This is one of two opposed jaws that grip plastic sprues of 3 to 9 mm on a moulding robot. Positions are from its pivot with the jaw open; the gripper's axis lies 11 mm inward.

- Pivot: a 3.005 mm dowel, in a slot 6.6 mm wide.
- A piston with a rounded ridge pushes outward 18.5 mm behind the pivot, with up to 151 N. Ridge and slot floor meet the jaw 1.5 mm inward. The floor lies so high only from 7.5 mm behind the pivot rearward; at the pivot it is 5.6 mm inward.
- A return spring, 4.5 mm inside, stands 6.2 mm ahead, also 1.5 mm inward, and pushes with 20 to 31 N.
- The jaw closes by 11.1°, where it must stop against the body's flat front, 11 mm ahead.
- Closed, it must clear a feeler that reaches 0.5 mm across the axis, 42 mm ahead.
- Open, the tip clears the axis by 7 mm; closed, it reaches at least 36 mm ahead.
- The body's opening for the jaw ends 27.5 mm behind.
- 1,500 a year.

A toothed lever in misty air suits cast 304: the wax mould gives the crossed tooth grooves for nothing, where milling would pay for them on each jaw. The broad faces are then ground to 6.5 mm, the pivot reamed to 3.07 mm and the working edges milled.

Piston, slot floor and spring all meet the jaw 1.5 mm inward, so one plane serves as tail face and spring seat. A tapered spigot of 4.3 mm centres the spring. The tail ends 26 mm back, inside the body's opening. At the pivot, the 5 mm of metal outside the hole would alone take 151 x 18.5 = 2,790 N mm at 103 MPa.

The finger reaches 41 mm and tapers to 5.6 mm at the tip. Its heel meets the body 0.4° before the teeth run parallel to the axis, which leaves the closed tip 1.04 mm from the axis and more than 0.5 mm from the feeler. Open, the tip clears the axis by 9.1 mm.

The part in FreeCAD (millimetres):

```python
"""Plain jaw.

Origin: the pivot. X runs along the finger, 11.5 degrees off the gripper's axis while the jaw is open, and the teeth face -Y.
PIVOT_X, PIVOT_Y and LAND_Y are measured from the middle of the body's rear face, with the fingers toward -X.
"""

from math import atan, cos, degrees, radians, sin, sqrt, tan

import FreeCAD as App
import Part
from FreeCAD import Vector

BODY_L = 50
EDGE_BREAK = 0.3
PIVOT_X, PIVOT_Y = -39, 11
PIN_RUN_D = 3.07
LAND_Y = 9.5
SPRING_ARM = 6.2
JAW_T = 6.5
JAW_SWING = 11.5
CLOSED_GAP = 1.5  # between the teeth of parallel fingers
HEEL_ANGLE = 0.4  # the heels lie on the nose so many degrees short of parallel, so that an empty grip leaves the feeler untouched
NECK_R = 1.6
HUB_R = 3  # round the pivot
TAIL_L, TAIL_W, TAIL_R = 26, 6, 1
PLAIN_L, PLAIN_TIP_W, PLAIN_TAPER, TIP_R = 41, 5.6, 15.5, 0.6
TOOTH_PITCH, TOOTH_DEPTH, TOOTH_FIRST, TOOTH_ROWS = 2.65, 0.8, 12.2, 5
SPIGOT_D, SPIGOT_H, SPIGOT_TAPER = 4.3, 1.5, 15  # centres the opening spring on its flat seat
CORNER_R = 0.4
SENSING_L = 43.5


def turned(x, y, angle):
    a = radians(angle)
    return x * cos(a) - y * sin(a), x * sin(a) + y * cos(a)


def square_to_body(ahead, outward):
    """A point of a jaw, measured from its pivot along and across the body while the jaw is open."""
    return turned(ahead, outward, -JAW_SWING)


def on_heel(y):
    """A point on the face of a jaw's heel."""
    return HEEL / cos(radians(HEEL_ANGLE)) + y * tan(radians(HEEL_ANGLE)), y


HEEL = BODY_L + PIVOT_X
CREST = PIVOT_Y - CLOSED_GAP / 2
CLOSING_SWING = JAW_SWING - HEEL_ANGLE
TOOTH_SLANT = degrees(atan(TOOTH_ROWS * TOOTH_PITCH / 2 / JAW_T))
TAIL_FACE = LAND_Y - PIVOT_Y
KNEE = (0, PLAIN_TIP_W - CREST + PLAIN_L * tan(radians(PLAIN_TAPER)))
THROAT = square_to_body(HEEL / cos(radians(CLOSING_SWING)) - TAIL_FACE * tan(radians(CLOSING_SWING)), TAIL_FACE)


def corners(solid, *points):
    """The upright edges of a solid about z = 0 that stand at these points."""
    return [min(solid.Edges, key=lambda e: e.CenterOfMass.distanceToPoint(Vector(*p, 0))) for p in points]


def lever_edge():
    """What both jaws share, from the tail's outer corner along the inside to the first tooth. One plane is the tail's face and the spring's seat."""
    return [square_to_body(-TAIL_L, TAIL_FACE + TAIL_W), square_to_body(-TAIL_L, TAIL_FACE), THROAT, on_heel(-CREST)]


def lever(*finger):
    """A jaw without its teeth, with the hub round its pivot. finger: the corners from the last tooth round to the back."""
    edge = lever_edge()
    foot = sqrt(HUB_R**2 - TAIL_FACE**2)
    points = [Vector(x, y, -JAW_T / 2) for x, y in (*edge, *finger)]
    body = Part.Face(Part.makePolygon(points + points[:1])).extrude(Vector(0, 0, JAW_T))
    hub = Part.makeCylinder(HUB_R, JAW_T, Vector(0, 0, -JAW_T / 2))
    body = body.fuse(hub).removeSplitter()
    body = body.makeFillet(TAIL_R, corners(body, *edge[:2]))
    body = body.makeFillet(CORNER_R, corners(body, square_to_body(foot, TAIL_FACE), square_to_body(-foot, TAIL_FACE)))
    return body.makeFillet(NECK_R, corners(body, edge[2]))


def tooth_grooves(top):
    """Two crossed rows of V-grooves, which leave pyramid teeth. top: the side of the jaw, 1 or -1, that lies uppermost."""
    rows = []
    spacing = TOOTH_PITCH * cos(radians(TOOTH_SLANT))
    flank = (TOOTH_DEPTH + spacing / 2) / 2
    for slant in (radians(TOOTH_SLANT), -radians(TOOTH_SLANT)):
        across = Vector(cos(slant), 0, -sin(slant))
        along = Vector(sin(slant), 0, cos(slant))
        start = Vector(TOOTH_FIRST, TOOTH_DEPTH - CREST, top * JAW_T / 2) - along * SENSING_L
        row = []
        for k in range(-TOOTH_ROWS, round(SENSING_L / TOOTH_PITCH)):
            root = start + across * (k * spacing)
            left = root - across * flank - Vector(0, flank, 0)
            right = root + across * flank - Vector(0, flank, 0)
            profile = Part.Face(Part.makePolygon([root, left, right, root]))
            row.append(profile.extrude(along * (2 * SENSING_L)))
        rows.append(row)
    return rows


def spring_spigot():
    """The tapered stud that stands in the end coil of the opening spring."""
    return Part.makeCone(
        SPIGOT_D / 2,
        SPIGOT_D / 2 - SPIGOT_H * tan(radians(SPIGOT_TAPER)),
        SPIGOT_H,
        Vector(*square_to_body(SPRING_ARM, TAIL_FACE), 0),
        Vector(*square_to_body(0, -1), 0),
    )


def plain_jaw_blank():
    """The plain jaw before its hole."""
    last_tooth, tip = (PLAIN_L, -CREST), (PLAIN_L, PLAIN_TIP_W - CREST)
    jaw = lever(last_tooth, tip, KNEE)
    jaw = jaw.makeFillet(NECK_R, corners(jaw, KNEE))
    jaw = jaw.makeFillet(TIP_R, corners(jaw, last_tooth, tip))
    jaw = jaw.fuse(spring_spigot()).removeSplitter()
    for row in tooth_grooves(-1):
        jaw = jaw.cut(row)
    return jaw


jaw = plain_jaw_blank()
jaw = jaw.cut(Part.makeCylinder(PIN_RUN_D / 2, JAW_T, Vector(0, 0, -JAW_T / 2)))
sink_r = PIN_RUN_D / 2 + EDGE_BREAK
for side in (1, -1):
    jaw = jaw.cut(Part.makeCone(sink_r, 0, sink_r, Vector(0, 0, side * JAW_T / 2), Vector(0, 0, -side)))

result = jaw
Part.show(result)
```
